- Skin for the outer side of a press door, whose frame is of 40 mm square tube.
- Datum: the frame's lower corner at its free edge; x toward the hinge, y up.
- Frame: 617 wide, 668 high. Uprights along both edges; cross tubes centred at y = 20, 248 and 648.
- On the skin stand two guides for a drop bolt, centred at x = 190, y = 20 and 248. Each has a foot 56 wide and 12 high. The bolt's end is pushed with 7.2 kN, 60 below the lower guide, which puts about 9 kN on that guide and 2 kN the other way on the upper one.
- A lever's stud, 25 thick, passes through at x = 203, y = 428.
- Between the cross tubes the door is closed from its other side by 4 mm sheets, which are welded to the frame after the skin. The stud runs on through the upper one.
- The frame must not twist when pushed at one corner.
- Dusty, indoors. 24 a year.

The skin stiffens the frame and gives the bolt guides a seat. It is flat 3 mm mild steel, laser cut, welded to the tubes and painted.

Above y = 88 it covers the whole frame, 617 mm wide up to 668. Welded to both uprights and the two upper cross tubes, it braces the frame against racking. Alone it would do little against twist; with the sheets on the other side it makes the frame a closed box, and that is what resists a push at one corner.

Below that the door is closed from behind, so the sheet leaves an opening there and reaches down only in two tongues, each 110 mm wide. One is centred at x = 190 and puts the lower bolt guide on the same plane as the upper one, with 27 mm beside its foot. Both guides stand over a cross tube, so the bolt's load goes into the frame and not into thin sheet. The other tongue runs down the hinge-side upright to its foot. Both also tie the box to the lowest cross tube, whose top is 48 mm below the sheet's edge.

The stud's hole is 25.3 mm, a close fit that locates the stud for welding.

The part in build123d (millimetres):

```python
"""Short door sheet. Two tongues reach down to the lowest cross tube; the one nearer the free edge carries the lower bolt guide.
The frame's lower corner at its free edge is at x = -262, y = 272 here; x runs toward the hinge, y up."""

from math import cos, radians, sin
from build123d import *

LIGHT_TUBE = (40, 40, 3)
LIGHT = LIGHT_TUBE[0]
POST_V = 720
GUIDE_D = 25
PIN_PLAY = 0.1
DOOR_LOW = 272
DOOR_TOP = 940
DOOR_T = 3
SHORT_LOW = 360
SHEET_TONGUE = 110
DOOR_V = POST_V - GUIDE_D - LIGHT / 2
HINGE_U = 380
HINGE_V = DOOR_V - LIGHT / 2 - DOOR_T
DOOR_GAP = 20
DOOR_BACK, DOOR_FRONT = HINGE_U - HINGE_V + DOOR_GAP / 2, HINGE_U - 25
LINING_SUNK = 6
BOLT_V = 200
BOLT_U = HINGE_U - HINGE_V + BOLT_V
CRANK_R = 27
CRANK_PAST = 5
CRANK_PIN = (16, 30)
BOLT_LEVER = (320, 30, 10)
BOLT_LEVER_Z = 700
BOLT_LEVER_OUT = 37
CRANK_AT = (CRANK_R * sin(radians(CRANK_PAST)), CRANK_R * cos(radians(CRANK_PAST)))
CRANK_SLOT_L = CRANK_R + CRANK_AT[0] + CRANK_PIN[0] + 1
BOLT_LEVER_U = BOLT_U + CRANK_SLOT_L / 2 - CRANK_PIN[0] / 2 - CRANK_AT[0]
LEVER_EYE = 16
LEVER_STUD = ((25, DOOR_T + LIGHT - LINING_SUNK + BOLT_LEVER_OUT), (LEVER_EYE - 2 * PIN_PLAY, BOLT_LEVER[2] + 6))
Z = Vector(0, 0, 1)


def shape(points, holes=()):
    """A sketch of straight sides, with holes (x, y, d)."""
    with BuildSketch() as sketch:
        with BuildLine():
            Polyline(*points, close=True)
        make_face()
        for x, y, d in holes:
            with Locations((x, y)):
                Circle(d / 2, mode=Mode.SUBTRACT)
    return sketch.sketch


def plate(sketch, t):
    """A flat piece about its middle plane, so that it serves left and right."""
    with BuildPart() as part:
        extrude(Pos(0, 0, -t / 2) * sketch, amount=t, dir=Z)
    return part.part


STUD_HOLE = (BOLT_LEVER_U, BOLT_LEVER_Z, LEVER_STUD[0][0] + 0.3)


def panel(us, zs, holes=()):
    """A rectangle between two limits in x and two in y, with holes (x, y, d)."""
    return shape([(us[0], zs[0]), (us[1], zs[0]), (us[1], zs[1]), (us[0], zs[1])], holes)


with BuildSketch() as sheet:
    add(panel((DOOR_BACK, DOOR_FRONT), (SHORT_LOW, DOOR_TOP), [STUD_HOLE]))
    with Locations((BOLT_U, DOOR_LOW), (DOOR_FRONT - SHEET_TONGUE / 2, DOOR_LOW)):
        Rectangle(SHEET_TONGUE, SHORT_LOW - DOOR_LOW, align=(Align.CENTER, Align.MIN))

result = plate(sheet.sketch, DOOR_T)
```
